- Seals the flat joint between a motor's encoder housing and the drive housing screwed on top, against dust and splashes (IP54).
- Datum: middle of the drive housing's underside; y runs rearward.
- The lower face is 80 mm long, from y = -39.5 to 40.5.
- Metal stops, 7.6 mm across, at x = ±37, y = ±33.5 hold the faces 1.0 mm apart. Faces, stops and sheet may stray 0.4 mm in all.
- A lead window at (0, -28.5): a 28 x 14 mm collar with 4.5 mm corners reaches down into a 28.6 x 14.6 opening.
- Four M3 threads go right through the drive housing's floor at x = ±22.5, y = -8 and 29.5.
- Quantity: 3,000 a year.

Water could enter at the lead window and also at the four open threads, so a ring round the window alone isn't enough. One frame, 65.6 x 79 mm, encloses all of them. It passes between the metal stops with 0.4 mm to spare on each side.

Closed-cell sponge, 1.6 mm thick, is squeezed to 1.0. That 0.6 mm still leaves 0.2 when all the strays add up, and sponge this soft needs little screw force. It is cut from sheet on a steel-rule die, a cheap tool for a flat part.

The frame's rim is 3.2 mm wide. Round the window a strip joins the front rim, with a hole of 28.2 x 14.2 that slips over the collar. The collar thus places the whole gasket during assembly, and the strip seals three sides of the window a second time.

CAD program (CadQuery, mm):

```python
"""Foot gasket, at its free thickness. x and y run from the brief's datum; z = 0 is the gasket's lower face, and its upper face lies against the drive housing's underside."""

import cadquery as cq

GASKET_T = 1.6
GASKET_RIM = 3.2
CUP_L = 80
DRIVE_W = 66
WINDOW_Y, WINDOW_W, WINDOW_L, WINDOW_R = -28.5, 24, 10, 2.5
COLLAR_T = 2


def window(grow):
    """The way of the leads from the motor into the drive."""
    return (
        cq.Workplane("XY")
        .center(0, WINDOW_Y)
        .rect(WINDOW_W + 2 * grow, WINDOW_L + 2 * grow)
        .extrude(GASKET_T)
        .edges("|Z")
        .fillet(WINDOW_R + grow)
    )


width, length, strip = DRIVE_W - 0.4, CUP_L - 1, COLLAR_T + GASKET_RIM

opening = (
    cq.Workplane("XY")
    .rect(width - 2 * GASKET_RIM, length - 2 * GASKET_RIM)
    .extrude(GASKET_T)
    .cut(  # a strip round the collar locates the frame
        cq.Workplane("XY")
        .center(0, WINDOW_Y)
        .rect(WINDOW_W + 2 * strip, WINDOW_L + 2 * strip)
        .extrude(GASKET_T)
    )
    .edges("|Z")
    .fillet(2)
)

gasket = (
    cq.Workplane("XY")
    .rect(width, length)
    .extrude(GASKET_T)
    .edges("|Z")
    .fillet(3)
    .cut(opening)
    .cut(window(COLLAR_T + 0.1))
)

result = gasket
```
